Two pneumatic grippers on a robot need fingers, two each; with 3,000 robots that makes 12,000 a year. One design should serve both.

Datum: the jaw's front face and the gripper's mid-plane, with the jaw at mid-stroke. Each jaw moves ±5 mm and pushes with up to 240 N.

- Jaw: two M4 threads, 11 and 19 mm from the mid-plane; its face ends at 33 mm and is 14 mm wide.
- One gripper, for parts 40 to 55 mm wide: two steel pads, 12 mm high, each held by an M5 screw from outside.
- The other gripper, for parts 25 to 40 mm: a bar 7.9 mm thick comes between finger and pads, on two M5 screws at the same places. Its pads grip 57 mm ahead of the jaw.

The M5 screws stand 35 mm ahead of the jaw, 28 mm apart. Coolant and chips everywhere.

The pads set the one size that matters. A middling wide part is 48 mm, so its side lies 24 mm from the mid-plane; with a 12 mm pad behind it, the finger's inner face belongs at 36 mm. The bar then brings the pads to 16 mm, right for a 32 mm part. So one finger does serve both.

Its side view is an angle: one leg 8 mm thick on the jaw, and one 7.9 mm thick reaching 43 mm forward, with a slope that thickens the corner. That outline is the same across its whole width, so I saw 50 mm lengths from an extrusion in 6061-T6. At 12,000 a year the extrusion die pays.

With the bar fitted, 240 N acts 40 mm ahead of the slope: 9,600 / (50 × 7.94² / 6) = 18 MPa. The jaw backs only 14 mm of its leg's width; if that strip took everything, it would see 240 × 57 / (14 × 8² / 6) = 92 MPa. 6061-T6 yields at about 240 MPa, so both legs hold.

Both M4 heads face forward, below the long leg, where a key reaches them straight. Anodising resists coolant.

CAD program (CadQuery, mm):

```python
"""Gripper finger. x runs forward, with the jaw's front face at x = 47; z runs outward from the gripper's mid-plane."""

import cadquery as cq

CLEARANCE = {3: 3.4, 4: 4.5, 5: 5.5, 6: 6.6, 8: 9, 10: 11, 12: 13.5, 16: 18}

FINGER_SCREWS = [(0, 11), (0, 19)]  # M4, at (y, z)
FINGER_SCREW_SEAT = 55
JAW_BAR_SCREWS = [(82, -14), (82, 14)]  # M5, at (x, y)
JAW_BAR_SCREW_SEAT = 44
JAW_FACE = 47
JAW_FROM = 7
FINGER_THICK = 7.94
FINGER_TIP = 90
FINGER_HALF = 25
FINGER_INSIDE = JAW_BAR_SCREW_SEAT - FINGER_THICK

# Corners of the side profile: (x, z, corner radius)
FINGER_SIDE = [
    (JAW_FACE, JAW_FROM, 1),
    (55, JAW_FROM, 1),
    (55, 26, 2),
    (64, FINGER_INSIDE, 5),
    (FINGER_TIP, FINGER_INSIDE, 1),
    (FINGER_TIP, JAW_BAR_SCREW_SEAT, 2),
    (JAW_FACE, JAW_BAR_SCREW_SEAT, 6),
]

finger = (
    cq.Workplane("XZ")
    .polyline([(x, z) for x, z, _ in FINGER_SIDE])
    .close()
    .extrude(FINGER_HALF, both=True)
)
for x, z, radius in FINGER_SIDE:
    finger = finger.edges(cq.selectors.NearestToPointSelector((x, 0, z))).fillet(radius)

# Clearance holes for the finger screws and the jaw bar screws
result = (
    finger
    .copyWorkplane(cq.Workplane("YZ", origin=(JAW_FACE, 0, 0)))
    .pushPoints(FINGER_SCREWS)
    .circle(CLEARANCE[4] / 2)
    .cutBlind(FINGER_SCREW_SEAT - JAW_FACE)
    .copyWorkplane(cq.Workplane("XY", origin=(0, 0, JAW_BAR_SCREW_SEAT)))
    .pushPoints(JAW_BAR_SCREWS)
    .circle(CLEARANCE[5] / 2)
    .cutBlind(-FINGER_THICK)
)
```
